- Hides and protects the drain hose on the back wall of a refrigerator's chamber. It is also the rear stop for the shelves, keeping them 35 mm off the wall so that cold air can fall behind them.
- Datum: the back wall's middle, at the chamber floor.
- Hose, 19 mm outside: it runs upright 18 mm from the wall. At 1,216 mm height it leans out at 45 degrees, until it is 73 mm from the wall.
- Pilot holes in the wall for 4.2 mm screws: 76.5 mm to each side, at heights 66, 656 and 1,246 mm.
- An air duct's floor lies above, at 1,361 mm.
- Shelves have a straight, level rear bar and may sit at any height. Pushing a full one home takes 0.3 x 493 N, about 150 N.
- Damp, 2 to 8 °C; wiped with detergent and 70% ethanol.
- Yearly quantity: 2,000.

A hat section does everything asked: a flat front for the shelves, two side walls to carry their push, and flanges for the screws.

- **Steel DC01, 0.76 mm, laser cut, folded and powder coated white.** The folds give the thin sheet its stiffness, and the coat can be wiped.
- **35 mm deep.** This is the distance that the shelves must keep. It also leaves the hose about 7 mm behind the front.
- **135 mm wide.** A shelf's straight bar spans the front and meets both folded edges, so its 150 N goes into the side walls and not into the middle of the sheet.
- **Slot for the hose, 24 x 46 mm, upright.** A 19 mm hose passing at 45 degrees cuts the front in an oval 27 mm high. The rest is room for a hose that does not lie exactly.
- **Flanges of 18 mm** with six 4.8 mm holes over the pilots.
- It is 1,354 mm long, from 2 mm above the chamber floor to 5 mm below the duct.

The model, in build123d:

```python
"""Line cover. Drawn in the refrigerator's axes: x points out from the chamber's back wall, z up.
The brief's datum, the wall's middle at the chamber floor, lies at x = IN_X = -705, y = 0, z = IN_LOW = 474."""

import math
from build123d import *

DEPTH = 755
SKIN = 0.76
WALL = 50
IN_X = WALL - DEPTH
IN_LOW = 474
COVER_W, COVER_D, COVER_TOP = 135, 35, 1830
HOSE = 19
HOSE_KNEE = 1745
CLEAR = 4.8
X = Vector(1, 0, 0)
Z = Vector(0, 0, 1)
SIDES = (-1, 1)
CUT = Mode.SUBTRACT


def facing(way, points):
    """Places whose z points that way."""
    return [Plane(p, x_dir=X if way.Z else Z.cross(way), z_dir=way).location for p in points]


COVER_SCREWS = facing(X, [(IN_X + SKIN, s * (COVER_W / 2 + 9), z) for s in SIDES for z in (540, 1130, 1720)])


def pierce(places, d, reach=6):
    with Locations(*places):
        Cylinder(d / 2, 2 * reach, mode=CUT)


def rounded(points, radii):
    here = points[0]
    for before, corner, after, radius in zip(points, points[1:], points[2:], radii):
        back, on = (before - corner).normalized(), (after - corner).normalized()
        reach = radius / math.tan(math.radians(back.get_angle(on) / 2))
        Line(here, corner + back * reach)
        here = corner + on * reach
        TangentArc(corner + back * reach, here, tangent=-back)
    Line(here, points[-1])


def fold(plane, points, t, start, end):
    """Sheet t thick on the left of a bent line, from start to end along the plane's normal. Inner radius: t, 1 at least, 1.25 t in plate."""
    line, r = [Vector(p) for p in points], max(t, 1) if t < 3 else 1.25 * t
    left = [Z.cross(b - a).normalized() for a, b in zip(line, line[1:])]
    mitre = [left[0], *((m + n) / (1 + m.dot(n)) for m, n in zip(left, left[1:])), left[-1]]
    inward = [m.cross(n).Z > 0 for m, n in zip(left, left[1:])]
    other = [p + m * t for p, m in zip(line, mitre)]
    with BuildSketch(plane.offset(start)) as section:
        with BuildLine():
            rounded(line, [r + t * k for k in inward])
            rounded(other, [r + t * (not k) for k in inward])
            Line(line[0], other[0])
            Line(line[-1], other[-1])
        make_face()
    extrude(section.sketch, end - start, dir=plane.z_dir)


with BuildPart() as cover:
    section = [(IN_X, -COVER_W / 2 - 18), (IN_X, SKIN - COVER_W / 2), (IN_X + COVER_D - SKIN, SKIN - COVER_W / 2)]
    fold(Plane.XY, [(x, -y) for x, y in section] + section[::-1], SKIN, IN_LOW + 2, COVER_TOP)
    with BuildSketch(Plane.YZ.offset(IN_X + COVER_D)):
        with Locations((0, HOSE_KNEE - 38)):
            SlotOverall(46, HOSE + 5, rotation=90)
    extrude(amount=-SKIN, mode=CUT)
    pierce(COVER_SCREWS, CLEAR)

result = cover.part
```
